One of these stands on each side of a small FPV camera in the nose of a quadcopter. Datum: the tilt axis; x toward the tail, y up, mm.
- Camera: 19 square, with M2 threads in its side at (0, 0) and, when level, at (6, 0). Lens 14 across, front at x = -15.
- Set by hand from level to 40° up, with stops at both ends; the angle must then hold in flight.
- Floor at y = -14.5, 3 thick, with a slot 14.2 x 2.9 centred at x = 2.
- Ceiling at y = 20.5, with a pocket 8.2 x 2.9, 1.6 deep, centred at x = -1.
- A rubber pad 3 thick lies under the ceiling, to be squeezed by 0.5. It has a slot 8.2 x 3 in line with the pocket.
- The lens, when level, should be shielded from a frontal knock.
- Outdoors; 4,000 a year.

A flat plate can do all of this, so I rout it from 2.5 mm carbon-epoxy sheet, which enters the 2.9 mm slots with 0.2 mm on each side.

The pivot is a 2.2 mm hole. The second screw runs in an arc slot on a 6 mm radius, below the level line, because the back of the camera drops as the lens rises. A 2 mm screw has 0.1 mm of play at each end, so the slot is about 1° shorter at each end and stops the camera at 0 and 40°. Tightening both screws holds the angle.

The foot tab reaches down 3 mm and ends flush with the floor's underside. The top tab enters its pocket by 1.2 mm and stays 0.4 mm off the bottom, so the shoulders press on the rubber and the tab never bottoms. Round reliefs at the tab roots let the shoulders seat.

The front edge bows out to almost 16 mm ahead of the pivot, about 1 mm beyond the level lens.

The part in build123d (millimetres):

```python
"""Camera plate. Drawn about the pivot: x runs toward the tail, y up."""

from math import asin, degrees
from build123d import *

PLATE_T = 2.5
CLAMP_T = TOP_T = CAMERA_PLATE_T = PLATE_T
MAIN_T = 3
STANDOFF_L = 35
M2_CLEAR = 2.2
WINDOW_R = 1.2
LEAD_IN = 0.3  # radius on the corners of outline and tabs
M2 = 2
PIVOT_H = 14.5
LOCK_RADIUS, TILT = 6, 40
CAMERA_PLATE_FRONT, CAMERA_PLATE_FOOT, CAMERA_PLATE_HEAD = -11, 16, 10
GUARD, GUARD_R = -17, 16  # the bow that shields the lens
TOP_TAB, FOOT_TAB = (-1, 8), (2, 14)  # middle and length
TAB_TIP_PLAY = 0.4
TAB_POCKET = 1.6
PAD_T = 3
PAD_SQUEEZE = 0.5


def pair(x, y):
    return [(x, y), (-x, y)]


def rounded(corners):
    """A polygon through corners (x, y, radius); a radius of 0 leaves the corner sharp."""
    with BuildSketch(mode=Mode.PRIVATE) as polygon:
        Polygon(*[corner[:2] for corner in corners], align=None)
        for x, y, radius in corners:
            if radius:
                fillet(polygon.vertices().sort_by_distance((x, y, 0))[0], radius)
    return polygon.sketch


foot, ceiling = -PIVOT_H, STANDOFF_L - PIVOT_H
head = ceiling - PAD_T + PAD_SQUEEZE
slack = degrees(asin((M2_CLEAR - M2) / 2 / LOCK_RADIUS))  # the lock screw's play, taken off each end of its slot
with BuildPart() as plate:
    with BuildSketch():
        add(rounded([(CAMERA_PLATE_FRONT, foot, LEAD_IN), (CAMERA_PLATE_FOOT, foot, LEAD_IN), (CAMERA_PLATE_HEAD, head, LEAD_IN),
                     (CAMERA_PLATE_FRONT, head, LEAD_IN), (GUARD, 0, GUARD_R)]))
        # Tabs with rounded leads, and a relief at each root
        for (middle, length), shoulder, tip in ((FOOT_TAB, foot, foot - MAIN_T), (TOP_TAB, head, ceiling + TAB_POCKET - TAB_TIP_PLAY)):
            with Locations((middle, shoulder)):
                RectangleRounded(length, 2 * abs(tip - shoulder), LEAD_IN)
                with Locations(*pair(length / 2 + WINDOW_R, 0)):
                    Circle(WINDOW_R, mode=Mode.SUBTRACT)
        SlotArc(Edge.make_circle(LOCK_RADIUS, start_angle=slack - TILT, end_angle=-slack), M2_CLEAR, mode=Mode.SUBTRACT)
    extrude(amount=CAMERA_PLATE_T)
    Hole(M2_CLEAR / 2)

result = plate.part
```
